Body of a small double-acting air cylinder, closed at the rear. Depths run from its front face.

- Piston: 15.86 mm across, with a two-way rubber ring for a 16 mm bore. Its front face travels from 7.8 to 28.0 deep at 500 mm/s; it is 6.5 long, with the ring's groove 2.4 to 4.1 behind that face.
- At the rear stop its 13 mm pad strikes with about 3 kN (estimate).
- Front cover: 16.4 mm pilot to 1.7 deep, then 15.88 mm to 7.8 deep, tapered over the last 1 mm, with an O-ring at 4.
- Two M3 x 35 cover screws from the rear, tips 4.3 ahead of the front face; two M3 machine screws on the other diagonal, from the rear or from the front, where the cover has counterbores for them. Both pairs lie on a 20 mm square, heads sunk.
- Two M5 ports on one side, studs up to 4 mm; in use the ring clears their openings.
- Proof pressure 15 bar.
- Within 35 x 35 x 43 mm, light.
- 10,000 a year.

At 10,000 a year an extrusion die pays, so the 29 mm section is extruded solid in 6063-T6. A channel in three sides and two grooves beside the ports save weight. Each piece is sawn, faced to 38.5 mm, bored, roller burnished and hard anodised for the ring.

The bore is blind, 16 mm and 34.5 deep, so the rear needs no seal. The wall behind it is 4 mm, or 2.5 mm at the recess: 0.75 x 1.5 x 8²/2.5² = 12 MPa at proof. The piston's blow loads it more: 3 kN round the rim of the 13 mm pad gives 1.5 x 3000/(π x 2.5²) x (1 - 6.5²/7²) = 32 MPa at the rim of the 14 mm recess, and 1.5 x 3000/(π x 4²) x (1 - 6.5²/8²) = 30 MPa at the bore's corner, where the wall is the full 4 mm. The corner's small radius may double that to 60 MPa, under the alloy's yield of about 170 MPa. Half of that alternates, 30 MPa against a fatigue strength of about 70 MPa, of which hard anodising may leave only 35 MPa. A 16.5 mm mouth and a 30 degree ramp lead the seals in.

The ports sit 8.5 and 33 deep. Each narrows to a 1.2 mm drilling, which stays 1.1 mm (front) and 0.3 mm (rear) clear of the ring's groove at the stops.

The cover screws' counterbores are 7.8 deep, which puts the tips of 35 mm screws where they belong. Their holes are 3.2 mm, close enough to line up the cover.

CAD program (CadQuery, mm):

```python
"""Tube. Z runs to the rear from its front face, and Y points to the ports.

BODY_LENGTH and the names that end in _AT count from the mounting face, which is the cover's front, 5 mm ahead of the tube.
"""

import math
import cadquery as cq

BORE = 16
STROKE = 20
SIDE = 29
BODY_LENGTH = 23.5 + STROKE
BEVEL = 2.2
CORNER_R = 0.4
LEAD_IN = 0.3
RAMP = 30  # degrees of every lead-in that a seal passes
HOLE_PITCH = 20
HOLE_D = 3.5
CBORE_D = 6.5
CBORE_DEPTH = 3.5
SCREW_LENGTH = 35  # class 12.9, 0.6 to 1.06 N m; the stretch of the long shank keeps it tight
SCREW_HOLE_D = 3.2  # ISO 273 fine, so that the screws clock the cover within 0.4 degrees
SCREW_SUNK = 0.7  # tips below the mounting face: room for a screw 0.5 over length and three lengths held to 0.05
COVER_T = 5
TUBE_LENGTH = BODY_LENGTH - COVER_T
LAND_W = 10
GROOVE_DEPTH, GROOVE_FLOOR = 1.5, 1.5
CHANNEL_DEPTH, CHANNEL_FLOOR = 2.5, 10.5
MOUTH_D, MOUTH_DEPTH = 16.5, 2
FRONT_PORT_AT = 13.5
REAR_PORT_AT = BODY_LENGTH - 5.5
PORT_D, PORT_PITCH = 5, 0.8  # M5 x 0.8, for ISO 16030 fittings with a gasket
PORT_THREAD_DEPTH = 4  # full thread, for the longest stud of that standard
PORT_TAP_LEAD = PORT_PITCH  # of a short-lead bottoming tap
PORT_DEPTH = 6  # leaves a floor of 0.5; the ring lies under the rear one's edge at the stop, but even 15 bar on a whole floor gives only 20 MPa
PORT_MOUTH_D = 5.6
ORIFICE_D = 1.2
REAR_WALL, FLOOR_R = 4, 0.4  # the bore is blind, so the rear chamber has no joint to seal
RECESS_D, RECESS_DEPTH = 14, 1.5
HALF = SIDE / 2
MOUNT_HOLES = [(s * HOLE_PITCH / 2, s * HOLE_PITCH / 2) for s in (1, -1)]
SCREW_HOLES = [(-x, y) for x, y in MOUNT_HOLES]
RAMP_RUN = 1 / math.tan(math.radians(RAMP))
SCREW_CBORE_DEPTH = BODY_LENGTH - SCREW_LENGTH - SCREW_SUNK
FLOOR_AT = BODY_LENGTH - REAR_WALL
PORT_TAP_DRILL = PORT_D - PORT_PITCH
PORT_TAP_DEPTH = PORT_THREAD_DEPTH + PORT_TAP_LEAD
PORTS_Z = [FRONT_PORT_AT - COVER_T, REAR_PORT_AT - COVER_T]


def tube_corners():
    """The extruded section: a port land between two grooves, and a channel in each other side."""
    land, floor = LAND_W / 2, CHANNEL_FLOOR / 2
    mouth, web = floor + CHANNEL_DEPTH, HALF - CHANNEL_DEPTH
    right = [
        (land, HALF), (land, HALF - GROOVE_DEPTH), (land + GROOVE_FLOOR, HALF - GROOVE_DEPTH),
        (land + GROOVE_FLOOR + GROOVE_DEPTH, HALF), (HALF - BEVEL, HALF), (HALF, HALF - BEVEL),
        (HALF, mouth), (web, floor), (web, -floor), (HALF, -mouth),
        (HALF, BEVEL - HALF), (HALF - BEVEL, -HALF), (mouth, -HALF), (floor, -web),
    ]
    return (right + [(-x, y) for x, y in reversed(right)])[::-1]


def profile(corners):
    """An extruded outline with the die's corner radius."""
    return cq.Sketch().polygon(corners + corners[:1]).vertices().fillet(CORNER_R)


def half_section(*points):
    """A section to revolve about Z, from (diameter, z) points."""
    return cq.Workplane("XZ").polyline([(d / 2, z) for d, z in points]).close()


def facing_front(holes):
    """Hole centres on the front workplane, whose y axis points to -Y."""
    return [(x, -y) for x, y in holes]


def tube_bore():
    """(diameter, z) into the tube: mouth, seal ramp, and the bore down to its floor."""
    ramp_end = MOUTH_DEPTH + (MOUTH_D - BORE) / 2 * RAMP_RUN
    return [(MOUTH_D + 2 * LEAD_IN, 0), (MOUTH_D, LEAD_IN * RAMP_RUN), (MOUTH_D, MOUTH_DEPTH), (BORE, ramp_end), (BORE, FLOOR_AT - COVER_T)]


def rear_recess():
    """(diameter, z) into the shallow recess of the rear face."""
    return [(RECESS_D + 2 * LEAD_IN, TUBE_LENGTH), (RECESS_D, TUBE_LENGTH - LEAD_IN), (RECESS_D, TUBE_LENGTH - RECESS_DEPTH)]


floor = FLOOR_AT - COVER_T
front = cq.Workplane(cq.Plane(origin=(0, 0, 0), xDir=(1, 0, 0), normal=(0, 0, -1)))
rear = cq.Workplane("XY", origin=(0, 0, TUBE_LENGTH))
port_land = cq.Workplane("ZX", origin=(0, HALF, 0))
ports = [(z, 0) for z in PORTS_Z]

tube = cq.Workplane("XY").placeSketch(profile(tube_corners())).extrude(TUBE_LENGTH)

# Blind bore, roller burnished to Ra 0.2 before it is hard anodised
bore = (
    half_section((0, 0), *tube_bore(), (0, floor))
    .revolve(360, (0, 0, 0), (0, 1, 0))
    .faces(">Z").edges().fillet(FLOOR_R)
)
recess = (
    half_section((0, TUBE_LENGTH), *rear_recess(), (0, TUBE_LENGTH - RECESS_DEPTH))
    .revolve(360, (0, 0, 0), (0, 1, 0))
)
tube = tube.cut(bore).cut(recess)

# Mounting holes; their front ends are plain, so that the cover's counterbores lie on solid metal
tube = (
    tube.copyWorkplane(front)
    .pushPoints(facing_front(MOUNT_HOLES))
    .cskHole(HOLE_D, HOLE_D + 2 * LEAD_IN, 90)
    .copyWorkplane(rear)
    .pushPoints(MOUNT_HOLES)
    .cskHole(CBORE_D, CBORE_D + 2 * LEAD_IN, 90, CBORE_DEPTH)
)

# Holes for the cover screws, whose heads are sunk in the rear face
tube = (
    tube.copyWorkplane(front)
    .pushPoints(facing_front(SCREW_HOLES))
    .cskHole(SCREW_HOLE_D, HOLE_D + 2 * LEAD_IN, 90)
    .copyWorkplane(rear)
    .pushPoints(SCREW_HOLES)
    .cskHole(CBORE_D, CBORE_D + 2 * LEAD_IN, 90, SCREW_CBORE_DEPTH)
)

# Ports, each with a narrow drilling into the bore
tube = (
    tube.copyWorkplane(port_land)
    .pushPoints(ports)
    .cskHole(PORT_D, PORT_MOUTH_D, 90, PORT_TAP_DEPTH)
    .pushPoints(ports)
    .hole(PORT_TAP_DRILL, PORT_DEPTH)
    .pushPoints(ports)
    .hole(ORIFICE_D, HALF)
)

result = tube
```
